A soldering fixture has two graphite plates: a lower one that holds nine packages, and an upper one that guides a weight over each. Four pillars keep them apart and in line.

- The upper plate's underside lies 14 mm above the lower plate's top.
- Both plates have 6 mm through holes at the corners of a 180 mm square. The lower plate is 8 mm thick, the upper one 5 mm.
- The plates' edges are 10 mm from the holes' axes, and a pillar must stay inside them.
- The pillars may not stand out above the upper plate.
- The operator lifts the upper plate off by hand for every batch, cold or warm, and it must never jam.
- Upper plate and weights together weigh 0.4 kg.
- The fixture is heated to 450 °C in vacuum, nitrogen or forming gas.
- We need 120 a year.

Load is trivial: 0.4 kg on four pillars is 1 N each. What counts is that the plates come apart easily thousands of times, and that the pillars survive being handled.

Each pillar is a 10 mm cylinder, 14 mm high, with a spigot at both ends. The shoulders set the distance, and the spigots keep the plates in line. Both ends are alike, so it can't be put in upside down.

The spigots measure 5.8 mm in 6 mm holes. At 450 °C the steel grows by 0.04 mm there, so most of the 0.2 mm of play remains. They are 4.5 mm long and end 0.5 mm below the upper plate's top. Chamfers of 0.8 mm help them find the holes.

I chose 304 stainless: graphite spigots this thin would chip, and a plated steel could spoil the vacuum. The pillars are turned from bar, one spigot in each chucking.

The part in OpenSCAD (millimetres):

```openscad
// Boat pillar.

$fn = 96;

LEAD_IN = 0.8;
PILLAR_D = 10;
PILLAR_H = 14;
PILLAR_SPIGOT = [5.8, 4.5];

spigot = PILLAR_SPIGOT[0];
sunk = PILLAR_SPIGOT[1];

rotate_extrude()
    polygon([
        [0, -sunk],
        [spigot / 2 - LEAD_IN, -sunk],
        [spigot / 2, -sunk + LEAD_IN],
        [spigot / 2, 0],
        [PILLAR_D / 2, 0],
        [PILLAR_D / 2, PILLAR_H],
        [spigot / 2, PILLAR_H],
        [spigot / 2, PILLAR_H + sunk - LEAD_IN],
        [spigot / 2 - LEAD_IN, PILLAR_H + sunk],
        [0, PILLAR_H + sunk]
    ]);
```
